A stack of disc springs pulls a spindle's drawbar upward to clamp the tool. This nut caps the stack, sets its force and tells two switches where the drawbar is.

Z 0 is the top of the stack with a tool clamped. The drawbar is 14 mm, ground, up to Z 16.7, then M14 x 1 from Z 19.7 to its end at Z 49.7, where a pusher lands. The surrounding shaft bore is 28.4 mm and ends at Z 18.7; above that is a 64 mm chamber. Flush M5 inductive switches, range 1.5 mm, face the axis at radius 22.5, centred at Z 26.7 and 42.7. Each slides 2.5 mm either way along Z, and is set to the nut once the spring force is right. The lower must respond only when the drawbar is 6.5 mm down, the upper only when clamped. With no tool the drawbar rises 2.5 mm, and neither may respond.

Spring load reaches 4.8 kN, speed 24,000 rpm. 400 needed per year.

Three drawbar positions have to be told apart with two switches, so the nut carries two steel rims, 44 mm across, passing the switch faces at 0.5 mm. The upper rim is 2 mm thick and covers the upper half of its switch when clamped; a 2.5 mm rise takes it clear. The lower rim is 3 mm thick and reaches the middle of the lower switch after 6.5 mm of stroke. Between them a groove to 34 mm diameter keeps metal away from the switches.

I turn it from 42CrMo4, which is magnetic and strong. The thread engages for 17.7 mm, so 4.8 kN shears it at under 15 MPa.

Below, a 28.37 mm shank and a 14.03 mm bore guide the drawbar in the shaft, which matters at 24,000 rpm. Two 4 mm holes in the top take a pin spanner for setting the force.

The part in build123d (millimetres):

```python
"""Drawbar nut."""

from collections import namedtuple
from math import cos, dist, radians, sin
from build123d import *

Holes = namedtuple("Holes", "name kind face level places d depth pitch", defaults=[0])
Section = namedtuple("Section", "outside inside")
Thread = namedtuple("Thread", "d pitch start end")
DOWN = (Align.CENTER, Align.CENTER, Align.MAX)


def polar(radius, *angles):
    return [(radius * cos(radians(a)), radius * sin(radians(a))) for a in angles]


def groove(radius, root, start, width):
    return [(radius, start), (root, start), (root, start + width), (radius, start + width)]


STACK_BORE_R = 14.2
GUIDE_R = 7
GUIDE_PLAY = 0.015
GUIDE_BORE_R = GUIDE_R + GUIDE_PLAY  # the nut's bore over the ground drawbar
TARGET_R = 22
NUT_H = 44.7
NUT_SHANK = 33.2
WIDE_RIM = 3
NARROW_RIM = 2
NUT_THREAD = Thread(14, 1, 27, NUT_H)
DRAWBAR_NUT = Section([(STACK_BORE_R - GUIDE_PLAY, 0, 0.15), (STACK_BORE_R - GUIDE_PLAY, NUT_SHANK), (TARGET_R, NUT_SHANK),
                       *groove(TARGET_R, 17, NUT_SHANK + WIDE_RIM, NUT_H - NUT_SHANK - WIDE_RIM - NARROW_RIM), (TARGET_R, NUT_H)],
                      [(GUIDE_BORE_R, 0), (GUIDE_BORE_R, NUT_THREAD.start), (7, NUT_THREAD.start), (7, NUT_H)])
DRAWBAR_NUT_HOLES = [Holes("pin spanner", "drill", "+Z", NUT_H, polar(12, 90, 270), 4, 5)]


def chamfered(chain, side):
    """The corners of an outside (side 1) or a bore (side -1), with the chamfers worked in."""
    ends = [(chain[0][0] - side, chain[0][1]), *chain, (chain[-1][0] - side, chain[-1][1])]
    points = []
    for before, (r, z, *size), after in zip(ends, chain, ends[2:]):
        for to_r, to_z, *_ in (before, after) if size else ():
            share = size[0] / dist((r, z), (to_r, to_z))
            points.append((r + (to_r - r) * share, z + (to_z - z) * share))
        if not size:
            points.append((r, z))
    return points


def turned(outside, inside):
    with BuildPart() as body:
        with BuildSketch(Plane.XZ):
            Polygon(*chamfered(outside, 1), *chamfered(inside, -1)[::-1], align=None)
        revolve(axis=Axis.Z)
    return body.part


def mouths(row):
    """A plane at the mouth of each hole of a row, facing out of the metal."""
    axis = "XYZ".index(row.face[1])
    normal = [float(row.face[0] + "1") * (k == axis) for k in range(3)]
    return [Plane((*place[:axis], row.level, *place[axis:]), z_dir=normal) for place in row.places]


def pilot(row):
    """Diameter and depth of the drill that goes before a tap or reamer."""
    return round(row.d - (row.pitch or 0.2), 1), row.depth + (3 * row.pitch or 1)


def drill(rows):
    for row in rows:
        with Locations(*mouths(row)):
            Cylinder(row.d / 2, row.depth, align=DOWN, mode=Mode.SUBTRACT)
            if row.kind in ("tap", "ream"):
                Cylinder(pilot(row)[0] / 2, pilot(row)[1], align=DOWN, mode=Mode.SUBTRACT)


section = DRAWBAR_NUT
holes = DRAWBAR_NUT_HOLES

with BuildPart() as body:
    add(turned(*section))
    drill(holes)

result = body.part
```
